Under each rotor of the drone is a round housing, open below. Your part closes it, carries the speed controller inside and the spray nozzle's hanger outside.

From the centre, x along the arm:
- Housing: 80 mm across outside, 75 mm inside, M3 threads at (±18, ±30)
- Controller: flat 54 x 42 mm base lying on your part, M3 threads at (±21, ±15). It must shed heat downward
- Hanger: 40 mm flange below, four 3.4 mm holes on a 32 mm circle at 45 degrees to x. The controller hides their upper side

Crop may knock the nozzle with 50 N, 288 mm below your part's underside. The hanger should come off without opening the housing. Spray and rinsing water reach it daily. 800 a year.

One flat disc can close the housing, spread the controller's heat and carry the hanger. Laser-cut sheet does that with no tooling. The disc is 80 mm across, flush with the housing, and 2 mm thick.

The hanger sets the material. A 50 N knock at 288 mm is 14.4 N m. If the flange heels over on its edge, the farthest fixing pulls with up to about 250 N and bends the sheet. I choose 7075-T6 so that 2 mm springs back; a knock test should confirm it.

The controller covers the hanger's fixings from above, so screws can't go in from there. Four 3 mm holes take studs pressed in flush. At about 150 Brinell, 7075-T6 is too hard for ordinary press-in studs, which would work loose or spin under their nuts. These must be the hardened stainless kind made for hard sheet. The controller's base then lies flat on the disc, and lock nuts go on from below.

The other eight holes are 3.4 mm, for M3 screws that also enter from below. Round the hanger only 2 mm of metal lies between controller and air, so the heat gets out. The disc is anodised against spray.

The model, in FreeCAD:

```python
"""Pod cover."""

import math

import FreeCAD as App
import Part
from FreeCAD import Vector

CLEAR = {3: 3.4, 4: 4.5, 5: 5.5, 6: 6.6}
UP = Vector(0, 0, 1)
POD_D = 80
POD_COVER_T = 2
POD_SCREWS = [(x, y) for x in (-18, 18) for y in (-30, 30)]
ESC_SCREWS = [(x, y) for x in (-21, 21) for y in (-15, 15)]
ROD_PCD = 32
ROD_STUDS = [
    (ROD_PCD / 2 * math.cos(math.radians(a)), ROD_PCD / 2 * math.sin(math.radians(a)))
    for a in (45, 135, 225, 315)
]


def pegs(points, way, d, length):
    return [Part.makeCylinder(d / 2, length, Vector(x, y, 0), way) for x, y in points]


def drill(shape, points, way, d, depth):
    return shape.cut(pegs(points, way, d, depth))


cover = Part.makeCylinder(POD_D / 2, POD_COVER_T)
cover = drill(cover, POD_SCREWS + ESC_SCREWS, UP, CLEAR[3], POD_COVER_T)
cover = drill(cover, ROD_STUDS, UP, 3, POD_COVER_T)

result = cover
Part.show(result)
```
